This is the outer half cover of the right knee drive in a leg exoskeleton; 40 are needed a year, without moulds. Datum: knee axis and the drive's inner face; x up the thigh, y rearward, z outward.

- Drive 118 wide, 60 thick, with a 4 mm plate outside it.
- The inner half cover meets it at z = 2. Its tab on the rear flank is 2.55 thick; M5 threads at x = 62, z = 23 and 37.
- The hip's cover slides over it: 127.6 x 73.6 inside, edge at x = 168 to 268 as the thigh goes from 390 to 490 in steps of 10. The therapist must read the length there.
- The shank's neck, 48 wide, z = 7.5 to 23.5, and its 30 mm thick end, 44 wide, z = 7.5 to 37.5, which starts 78 from the axis, swing from straight down to 110° rearward, and 2.3° past both at the hard stops.
- A cuff arm, 24 wide, leaves the rear flank at x = 132, up to z = 45.
- Clamp washers, 15 across, at (146, 0) and (180, 0); a 12 mm pin collar at (145, -32).
- It must come off with the leg assembled.

The cover has to lift off outward past a shank and a cuff arm that stay in place. So every opening for them runs out to the seam at z = 2, and none is a closed window. Before it lifts, the hip's outer half cover, the knee guard with its gaiter, the clamp levers and the pin come off. Levers and pin also lock the thigh's length, so this is done with the frame empty and seated, its thighs level; on a hanging leg the knee drive could drop by up to 100 mm. The way for the shank leaves 4 mm beside the neck at the front and opens the whole rear quarter for bending.

I print it in PA12, 1.5 mm thick, 126.4 wide, with its face at z = 66.2. That leaves 0.6 mm inside the sliding cover. Its length, up to x = 274, keeps it under that cover's edge even at the longest thigh.

A smooth strip on the face carries eleven ticks, one for each step, with every fifth one long. The sliding cover's edge is the pointer. With ticks alone the therapist could only count them, so 390, 440 and 490 are cut just below the long ticks, 5 high and 0.5 deep, upright on a standing leg. The first reaches down to x = 161, so the strip starts at 160. The left drive's cover is this one's mirror image, where the numbers would read backwards; I ask its designer to cut them after mirroring. Grooves 0.5 deep run across the rest.

Two M5 screws go through a pad on the rear flank and the inner cover's tab. At the front, a rib stands 0.2 mm off the drive and steadies the cover. The clamps get 17 mm holes and the pin 14.

The part in CadQuery (millimetres):

```python
"""Right lower cover."""

import cadquery as cq

THIGH_RANGE, THIGH_STEP = (390, 490), 10
CLEAR = {3: 3.4, 4: 4.5, 5: 5.5, 6: 6.6, 8: 8.4}
DRIVE_T = 60
DRIVE_R = 59
MOUTH_X = 50
SLIT_Z = 27
GUIDE_X = (132, 180)
COVER_X = 62
CLAMP_X = (146, 180)
INDEX_X = 145
INDEX_Y = 32
FLANK_Z = (23, 37)                                          # tapped holes in the narrow faces
FLANGE_Z = 7.5
TANG_T = 30
NECK_W = 48
TICK_W = 1
SHORT_LEVER = (15, 12, 7, 44, 17)
COVER_T = 1.5
LOWER_COVER = (72.4, 126.4, 9.7)                            # width, depth, corner radius
UPPER_END = 222
LOWER_END = 274
SEAM_Z = 2
RIB_PITCH, RIB_GAP, RIB_DEPTH = 7, 2.5, 0.5
SCALE_Y, SWING_ROOM = (-48, -30), 4                         # the thigh's scale; the covers stay clear of what swings, even at the hard stops
CUFF_ARM_H = 24
# The scale's digits in plain strokes: left, low, right and high end of each, in widths across and half heights up
DIGIT_H, DIGIT_W, DIGIT_PITCH, STROKE_W = 5, 3.6, 5, 0.8
DIGITS = {
    "0": [(0, 0, 1, 0), (0, 2, 1, 2), (0, 0, 0, 2), (1, 0, 1, 2)],
    "3": [(0, 0, 1, 0), (0, 1, 1, 1), (0, 2, 1, 2), (1, 0, 1, 2)],
    "4": [(0, 1, 1, 1), (0, 1, 0, 2), (1, 0, 1, 2)],
    "9": [(0, 0, 1, 0), (0, 1, 1, 1), (0, 2, 1, 2), (0, 1, 0, 2), (1, 0, 1, 2)],
}


def slab(x0, x1, y0, y1, z0, z1):
    """A block between two corners."""
    return (
        cq.Workplane("XY")
        .box(abs(x1 - x0), abs(y1 - y0), abs(z1 - z0), centered=False)
        .translate((min(x0, x1), min(y0, y1), min(z0, z1)))
    )


def engraving(number, top, middle, face):
    """The strokes of a number in the outer face; x points up for its reader, and y to the left."""
    across, up = DIGIT_W - STROKE_W, (DIGIT_H - STROKE_W) / 2
    strokes = cq.Workplane("XY")
    for n, digit in enumerate(number):
        x, y = top - DIGIT_H, middle + DIGIT_W / 2 + ((len(number) - 1) / 2 - n) * DIGIT_PITCH
        for left, low, right, high in DIGITS[digit]:
            strokes = strokes.union(slab(
                x + low * up, x + high * up + STROKE_W,
                y - left * across, y - right * across - STROKE_W,
                face - RIB_DEPTH, face,
            ))
    return strokes


INDEX_STEPS = [length - INDEX_X for length in range(THIGH_RANGE[0], THIGH_RANGE[1] + 1, THIGH_STEP)]


def cover_body(sizes, end, grow=0):
    """A flat sleeve that is closed round the joint."""
    width, depth, radius = sizes
    r = depth / 2 + grow
    return (
        cq.Workplane("XY", origin=(0, 0, DRIVE_T / 2))
        .moveTo(end, -r)
        .lineTo(0, -r)
        .threePointArc((-r, 0), (0, r))
        .lineTo(end, r)
        .close()
        .extrude(width / 2 + grow, both=True)
        .faces("|Z").edges("not >X")
        .fillet(radius + grow)
    )


def cover_ribs(sizes, first, last):
    """The grooves between the fine crosswise ribs."""
    width, depth, radius = sizes
    section = cq.Workplane("YZ", origin=(0, 0, DRIVE_T / 2))
    core = (
        section.rect(depth - 2 * RIB_DEPTH, width - 2 * RIB_DEPTH)
        .extrude(RIB_GAP)
        .edges("|X")
        .fillet(radius - RIB_DEPTH)
    )
    groove = section.rect(depth + 2, width + 2).extrude(RIB_GAP).cut(core)
    grooves = cq.Workplane("XY")
    for x in range(first, last, RIB_PITCH):
        grooves = grooves.union(groove.translate((x, 0, 0)))
    return grooves


def make_right_lower_cover():
    rear = LOWER_COVER[1] / 2
    cover = (
        cover_body(LOWER_COVER, LOWER_END)
        .cut(cover_body(LOWER_COVER, LOWER_END + 5, -COVER_T))
        .cut(slab(-rear - 1, LOWER_END + 1, -rear - 1, rear + 1, -DRIVE_T, SEAM_Z))
        .cut(cover_ribs(LOWER_COVER, 6, LOWER_END - 6))
    )

    # a smooth strip with a tick for each pin hole, read at the upper cover's edge; each fifth is long, with its length below it
    face, ticks = (DRIVE_T + LOWER_COVER[0]) / 2, [x + INDEX_X - UPPER_END for x in INDEX_STEPS]
    cover = cover.union(slab(ticks[0] - DIGIT_H - 3, ticks[-1] + 4, *SCALE_Y, face - 1, face))
    for k, x in enumerate(ticks):
        cover = cover.cut(slab(x - TICK_W, x, SCALE_Y[0] + 1, SCALE_Y[1] - (8 if k % 5 else 1), face - RIB_DEPTH, face))
    for x in ticks[::5]:
        cover = cover.cut(engraving(str(x + UPPER_END), x - TICK_W - 1, sum(SCALE_Y) / 2, face))

    cover = (
        cover
        .union(slab(COVER_X - 7, COVER_X + 6, rear - COVER_T - 0.15, rear, FLANK_Z[0] - 7, FLANK_Z[1] + 7))
        .union(slab(COVER_X - 7, GUIDE_X[1], -DRIVE_R - 0.2, 1 - rear, DRIVE_T / 2 + 13, DRIVE_T / 2 + 16))
    )
    flank_holes = (
        cq.Workplane("XZ", origin=(0, rear, 0))
        .pushPoints([(COVER_X, z) for z in FLANK_Z])
        .circle(CLEAR[5] / 2)
        .extrude(6)
    )
    cover = cover.cut(flank_holes)

    # ways for the shank and the cuff arm, open to the seam so that the cover lifts off the whole leg; holes for the levers and the index pin
    cover = (
        cover
        .cut(slab(-rear - 1, 0, -NECK_W / 2 - SWING_ROOM, 38, 0, FLANGE_Z + TANG_T + 1.5))
        .cut(slab(-rear - 1, MOUTH_X, 0, rear + 1, 0, SLIT_Z))
        .cut(slab(MOUTH_X - 3 * SWING_ROOM, COVER_X - 7, 0, rear + 1, 0, FLANGE_Z + TANG_T + SWING_ROOM))      # for the corner of the shank's thick end
        .cut(slab(GUIDE_X[0] - CUFF_ARM_H / 2 - 2, GUIDE_X[0] + CUFF_ARM_H / 2 + 2, DRIVE_R, rear + 1, 0, FLANK_Z[1] + 9))
    )
    top = cq.Workplane("XY", origin=(0, 0, DRIVE_T))
    lever_holes = top.pushPoints([(x, 0) for x in CLAMP_X]).circle((SHORT_LEVER[0] + 2) / 2).extrude(10)
    index_hole = top.center(INDEX_X, -INDEX_Y).circle(14 / 2).extrude(10)
    return cover.cut(lever_holes).cut(index_hole)


result = make_right_lower_cover()
```
